This plate closes the rear of a robot's base and carries everything that plugs in there. Build rate is 400 a year.

The base's face is 352 mm wide and 158 mm high. Its opening reaches 150 mm to each side of the middle and from 23 to 133 mm above the lower edge. A paper gasket goes between.

To be carried:
- a power socket: flange 140 × 43 mm, body 110 × 34 mm, M4 screws on 130 × 32 mm
- an encoder socket: flange 93 × 43 mm, body 63 × 34 mm, M4 screws on 83 × 32 mm
- an M20 user socket and an M16 air fitting, each with a nut behind
- a lid of 114 × 108 mm, M4 screws on 100 × 94 mm, with an 84 × 76 mm battery board on its inside that must come out with it
- an M4 earth lug on the inside

Plugs are pulled by hand. The site has coolant mist, and the box must reach IP54.

The plate is a flat 344 × 150 mm blank, 4 mm thick, which stays inside the base's face all round. Four millimetres give an M4 thread more than five turns, so sockets and lid screw straight into the plate without loose nuts.

Seen from outside, the two rectangular sockets sit one above the other on the right, with 15 mm between their flanges. The user socket and air fitting stand beside the smaller one. The battery lid takes the left side, over an 88 × 80 mm window that clears the board by 2 mm all round. The earth screw's thread lies in the strip between sockets and lid.

Eight M5 screws, in two rows along the long edges, press the gasket outside the opening.

Laser-cut S235 needs no tooling, and all the windows come in the same cut. The plate is too long for our tumbler, so its edges are broken on the mill before powder coating. Powder insulates, and on a plate coated all over the lug would have no sure contact with the steel. So before coating, a 12 mm circle round the earth thread is masked on the inside, and the lug's toothed washer, 8 mm across, sits on bare steel. The 2 mm of bare steel left round the washer lies within the gasket, out of the mist. All thirteen M4 threads are plugged for the coating, as powder in them would jam the screws.

The model, in FreeCAD:

```python
"""Connector plate, where it stands on the base: x from the middle, to the left as seen from outside; z up from the base's lower edge; the base's face is at y = 325."""

import FreeCAD as App
import Part
from FreeCAD import Vector

REAR = Vector(0, 1, 0)
GASKET_GAP = 0.45
CLEARANCE = {3: 3.4, 4: 4.5, 5: 5.5, 6: 6.6, 8: 9, 10: 11, 12: 13.5}


def box(u0, u1, v0, v1, r, y0, y1):
    """A block from y0 to y1, its edges along y rounded."""
    block = Part.makeBox(u1 - u0, y1 - y0, v1 - v0, Vector(u0, y0, v0))
    return block.makeFillet(r, [e for e in block.Edges if e.BoundBox.YLength > (y1 - y0) / 2])


def disc(d, x, z, y0, y1):
    return Part.makeCylinder(d / 2, y1 - y0, Vector(x, y0, z), REAR)


BOX_HALF = 176
BOX_REAR = 325
BOX_TOP = 158
PANEL_THICK, PANEL_MIDDLE = 4, BOX_TOP / 2
PANEL_SCREW = 5
PANEL_SCREWS = [(x, z) for x in (-162, -54, 54, 162) for z in (12, BOX_TOP - 14)]
PANEL_BACK = BOX_REAR + GASKET_GAP
PANEL_FACE, PANEL_SHAPE = PANEL_BACK + PANEL_THICK, (-BOX_HALF + 4, BOX_HALF - 4, 3, BOX_TOP - 5, 5)
SOCKET_WINDOW = 35
SOCKET_HOLES = 32
POWER_SOCKET, ENCODER_SOCKET = (-62, 108, 130), (-38, 50, 83)  # x, z, and the length between their screws: sizes 24B and 10B
BATTERY_X, FITTING_Z = 88, 50
USER_SOCKET, USER_SOCKET_X, AIR_FITTING, AIR_FITTING_X = 20, -132, 16, -103
TAPPED = 4
SOCKET_SCREWS = [(x + i * length / 2, z + j * SOCKET_HOLES / 2) for x, z, length in (POWER_SOCKET, ENCODER_SOCKET) for i in (-1, 1) for j in (-1, 1)]
BOARD_SIZE = (84, 76)
BATTERY_SCREWS = [(BATTERY_X + i * 50, PANEL_MIDDLE + j * 47) for i in (-1, 1) for j in (-1, 1)]
BATTERY_WINDOW = (BATTERY_X - BOARD_SIZE[0] / 2 - 2, BATTERY_X + BOARD_SIZE[0] / 2 + 2, PANEL_MIDDLE - BOARD_SIZE[1] / 2 - 2, PANEL_MIDDLE + BOARD_SIZE[1] / 2 + 2, 3)
# Before powder coating, a 12 mm circle round the earth thread is masked on the inside, and all the M4 threads are plugged
PANEL_EARTH = (20, 112)

plate = box(*PANEL_SHAPE, PANEL_BACK, PANEL_FACE)

through = (PANEL_BACK - 1, PANEL_FACE + 1)
windows = [(x - length / 2 + 8, x + length / 2 - 8, z - SOCKET_WINDOW / 2, z + SOCKET_WINDOW / 2, 2) for x, z, length in (POWER_SOCKET, ENCODER_SOCKET)]
cuts = [box(*w, *through) for w in (*windows, BATTERY_WINDOW)]
cuts += [disc(USER_SOCKET + 0.4, USER_SOCKET_X, FITTING_Z, *through), disc(AIR_FITTING + 0.4, AIR_FITTING_X, FITTING_Z, *through)]
cuts += [disc(CLEARANCE[PANEL_SCREW], x, z, *through) for x, z in PANEL_SCREWS]
cuts += [disc(TAPPED, x, z, *through) for x, z in (*SOCKET_SCREWS, *BATTERY_SCREWS, PANEL_EARTH)]

result = plate.cut(cuts)
Part.show(result)
```
